The motor shaft of a robot joint, with cables passing through its middle. Positions run from its front end, in mm.
- 0 to 2, inside: lip seal, 14 outside.
- 2.3 to 10: wave generator, bore 17.03, driven by a flat and held by a 17 x 1 circlip.
- 11 to 14: oil seal for 17.
- 16 to 21 and 34 to 39: ball bearings 6803 (17 x 26 x 5), pressed on.
- 23.5 to 33.5: magnet rotor, bore 19.54, bonded.
- 39 to 43.7: brake hub, bore 17.03, driven by a flat. Behind it, to 45.5, a magnetic encoder ring.
- 41.5 to 45.5, inside: plain bush, 14 outside.
- A slowly turning tube, 12 outside, runs through the whole length and may only touch seal and bush.
- 1.1 N m at peak, 3,000 rpm.
- 900 a year.

Torque hardly matters here. On a 17 mm tube with a 13 mm bore, 1.1 N m gives under 2 MPa. The cable tube sets the size: a bore of 13 mm leaves half a millimetre round it, and the wall is 2 mm.

One collar, 19.5 mm across and 13 mm long, does three jobs. Its ends stop the two bearings, and its rim carries the rotor. The bearing seats are 17.01 mm, for a light press fit.

The circlip's groove is 16.2 mm in diameter and keeps 1.2 mm of shaft in front of it. The two flats are 0.7 mm deep. Where they lie over the 14 mm seats for seal and bush, only 0.8 mm of wall is left, so they are no deeper.

Stainless 303 cuts freely and is barely magnetic, so it doesn't draw off the encoder ring's field. The shaft is turned from both ends in collets, which spares the thin wall, and the flats are milled in V-blocks.

The oil seal needs a track of its own. Bare 303 has at most 25 HRC, where a lip at 2.7 m/s wants about 45, and on a track as thick as its seat the front bearing would be pressed across it. So the stretch from 10.5 to 15.5 mm is turned to 16.92 mm, hard-chromed with the rest of the shaft masked, and ground to 16.98 mm without spiral marks. The bearing's 17 mm bore then passes it with 0.02 mm of play.

The part in CadQuery (millimetres):

```python
"""Arm rotor shaft. z = 0 is the joint's output face: the shaft's front end lies at z = -10.5, and its rear end at z = -56."""

import cadquery as cq

# Depths run from the output face to the rear
shaft_d = 17
bearing_w = 5
collar = 19.5  # stops the inner rings
shaft_bore = 13
tube = 12
seal_w = 3
groove = 16.2  # for the circlip, DIN 471
clip_t = 1
cavity = 10  # depth of the room for the wave generator
housing = 30.5
wall = 44.5  # depth of the rear bearing, which stands inside the windings
chamber = 50.5
board = 58.9
clip_edge = 1.2  # of the shaft beyond the circlip's groove

SHAFT_FLAT = 0.7
WASHER_GAP = 1
TUBE_SEAL_W = 2
TUBE_BUSH = (1, 4)
TRACK_PLAY = 0.02  # of the front bearing, as it passes the oil seal's track
CHAMFER = 0.3

front, rear = -cavity - 0.5, -board + 2.9
hub_depth = housing - bearing_w - 1 - seal_w
# Front and rear face of the wave generator's hub, between the circlip and the end of the shaft's flat
hub_front, hub_rear = front - clip_edge - clip_t - 0.1, -hub_depth + 1

# Its bore takes a lip seal in front, and the wire tube's bush behind
collar_front = -housing - WASHER_GAP
seat = shaft_d + 0.01
bush_wall, bush_length = TUBE_BUSH
bush = tube + 2 * bush_wall
# The oil seal's track is turned 0.06 thinner than this, hard-chromed, and ground to size without spiral marks
track, near, far = shaft_d - TRACK_PLAY, 0.5 - hub_depth, collar_front + bearing_w + 0.5

profile = [
    (shaft_bore / 2, front - TUBE_SEAL_W),
    (bush / 2, front - TUBE_SEAL_W),
    (bush / 2, front),
    (seat / 2, front),
    (seat / 2, near),
    (track / 2, near),
    (track / 2, far),
    (seat / 2, far),
    (seat / 2, collar_front),
    (collar / 2, collar_front),
    (collar / 2, -wall),
    (seat / 2, -wall),
    (seat / 2, rear),
    (bush / 2, rear),
    (bush / 2, rear + bush_length),
    (shaft_bore / 2, rear + bush_length),
]

shaft = (
    cq.Workplane("XZ")
    .polyline(profile)
    .close()
    .revolve(360, (0, 0, 0), (0, 1, 0))
    .faces(">Z or <Z")
    .edges()
    .chamfer(CHAMFER)
    .edges(cq.selectors.RadiusNthSelector(-1))  # the collar's rims
    .chamfer(CHAMFER)
)

# Circlip groove for the wave generator
shaft = shaft.cut(
    cq.Workplane("XY", origin=(0, 0, hub_front))
    .circle(collar / 2)
    .circle(groove / 2)
    .extrude(clip_t + 0.1)
)

# flats drive the wave generator and the brake
for top, bottom in ((front, hub_rear), (-chamber - 0.5, rear)):
    shaft = shaft.cut(
        cq.Workplane("XY", origin=(shaft_d / 2 - SHAFT_FLAT, 0, bottom))
        .box(30, 60, top - bottom, centered=(False, True, False))
    )

result = shaft
```
